This part sits on a servo motor's shaft and drives three gears of a reducer at once. It turns at 1,815 rpm with 8 N m, and takes 32 N m in a stop.

Heights are from the reducer's back. The motor's shaft is 22 across with a 6 mm key and ends at 38. The gears have 36 teeth, module 1.75, 20 degrees, shift −0.3, their axes 42 from the centre, and lie between 65 and 73. The ratio to them is 3.

The way in is a round passage 36 across, up to height 64. From above, the link's spigot comes down to 76. The motor is fitted last, so the teeth must find all three gears without anyone seeing them. The part must hold on the shaft in any attitude and come off again for a motor change.

We can't grind teeth. Mesh play may be 0.17. We build 3,000 reducers a year.

Ratio 3 to 36 teeth gives 12, and a shift of +0.3 pairs with the gears' −0.3. The tips are 25.55 across. Teeth are hobbed and carburised, each 0.085 thin for half of the permitted play.

The nose is a 45 degree cone that starts below the tooth roots and reaches the tips after 4.5 mm. It centres the pinion between the gears as the motor goes in. The whole part is 71 long and ends at 75, under the spigot.

The hub is 34 across, 1 mm clear of the passage all round. Its hole for the shaft is 34 deep, the first 30 of it 22 H7. The keyway ends in a wider ring where the slotting tool runs out. Two M6 set screws hold it along the shaft, so the hub stays soft for tapping.

A neck of 15.5, thinner than the tooth roots, lets the hob run out. A 6 mm hole runs through to the bore, so a puller's pin can push on the motor's shaft.

CAD program (CadQuery, mm):

```python
"""Input pinion; z = 0 is the hub's open end, at height 4 from the reducer's back."""

from math import acos, cos, degrees, pi, radians, sin, tan
import cadquery as cq

MODULE, PRESSURE_ANGLE = 1.75, 20
PINION_TEETH = 12
SHIFT = 0.3  # plus on the pinion, minus on the gears
BACKLASH = 0.085  # off each tooth: room for the quench and for the three gears' timing; 0.46 minutes of arc at the output
EDGE = 0.5  # lead-in on bores, seats and outer edges
BIG_EDGE = 1
PINION_L = 71
PINION_W = 11
PINION_NOSE = 4.5  # a cone from below the roots to the tips, which centres it between the gears
PINION_HUB_D, PINION_HUB_L, PINION_NECK_D = 34, 40, 15.5
MOTOR_SHAFT_D, MOTOR_SHAFT_DEPTH = 22, 34  # H7, for a 1.5 to 2.5 kW servo motor
KEY_W, KEY_DEPTH, KEY_L = 6, 2.8, 30  # DIN 6885
KEY_RELIEF_D = 28
PULLER_HOLE = 6  # a puller's pin bears through it on the motor's shaft, to draw the pinion off
SET_D = 6
SET_Z, SET_ANGLES = 12, (-120, 120)  # from the hub's end and from the keyway


def polar(r, angle):
    return r * cos(radians(angle)), r * sin(radians(angle))


def tip_d(teeth, shift):
    return MODULE * (teeth + 2 + 2 * shift)


def spur_teeth(wheel, teeth, shift):
    """Outline of an involute wheel, its first tooth on +x, drawn on the workplane wheel."""
    involute, angle, pitch = lambda a: tan(a) - a, radians(PRESSURE_ANGLE), 360 / teeth
    tip, base = tip_d(teeth, shift) / 2, teeth * MODULE / 2 * cos(angle)
    root, thickness = tip - 2.25 * MODULE, MODULE * (pi / 2 + 2 * shift * tan(angle)) - BACKLASH
    half = lambda r: degrees(thickness / (teeth * MODULE) + involute(angle) - involute(acos(min(base / r, 1))))
    radii = [base + (tip - base) * (k / 6) ** 1.5 for k in range(7)]
    wheel = wheel.moveTo(*polar(root, -half(base)))
    for k in range(teeth):
        a = k * pitch
        rising = [polar(r, a - half(r)) for r in radii]
        falling = [polar(r, a + half(r)) for r in reversed(radii)]
        wheel = (
            wheel.lineTo(*rising[0])
            .spline(rising[1:], includeCurrent=True)
            .threePointArc(polar(tip, a), falling[0])
            .spline(falling[1:], includeCurrent=True)
            .lineTo(*polar(root, a + half(base)))
            .threePointArc(polar(root, a + pitch / 2), polar(root, a + pitch - half(base)))
        )
    return wheel.close()


hub, neck, bore, teeth_z = PINION_HUB_D / 2, PINION_NECK_D / 2, MOTOR_SHAFT_D / 2, PINION_L - PINION_W
tip = tip_d(PINION_TEETH, SHIFT) / 2 + EDGE
nose = EDGE + PINION_NOSE

pinion = (
    cq.Workplane("XZ")
    .moveTo(bore + EDGE, 0)
    .lineTo(hub - EDGE, 0)
    .lineTo(hub, EDGE)
    .lineTo(hub, PINION_HUB_L - BIG_EDGE)
    .lineTo(hub - BIG_EDGE, PINION_HUB_L)
    .lineTo(neck + BIG_EDGE, PINION_HUB_L)
    .tangentArcPoint((-BIG_EDGE, BIG_EDGE))
    .lineTo(neck, teeth_z - BIG_EDGE)
    .tangentArcPoint((BIG_EDGE, BIG_EDGE))
    .lineTo(tip, teeth_z)
    .lineTo(tip, PINION_L - nose)
    .lineTo(tip - nose, PINION_L)
    .lineTo(PULLER_HOLE / 2, PINION_L)
    .lineTo(PULLER_HOLE / 2, MOTOR_SHAFT_DEPTH)
    .lineTo(KEY_RELIEF_D / 2, MOTOR_SHAFT_DEPTH)
    .lineTo(KEY_RELIEF_D / 2, KEY_L)
    .lineTo(bore, KEY_L)
    .lineTo(bore, EDGE)
    .close()
    .revolve(360, (0, 0), (0, 1))
)

tooth_gaps = spur_teeth(
    cq.Workplane("XY", origin=(0, 0, teeth_z)).circle(hub), PINION_TEETH, SHIFT
).extrude(PINION_W)
pinion = pinion.cut(tooth_gaps)

keyway = cq.Workplane("XY").box(bore + KEY_DEPTH, KEY_W, KEY_L, centered=(False, True, False))
pinion = pinion.cut(keyway)

# Threads for the set screws
set_hole = cq.Workplane("YZ", origin=(0, 0, SET_Z)).circle(SET_D / 2).extrude(PINION_HUB_D)
for angle in SET_ANGLES:
    pinion = pinion.cut(set_hole.rotate((0, 0, 0), (0, 0, 1), angle))

result = pinion
```
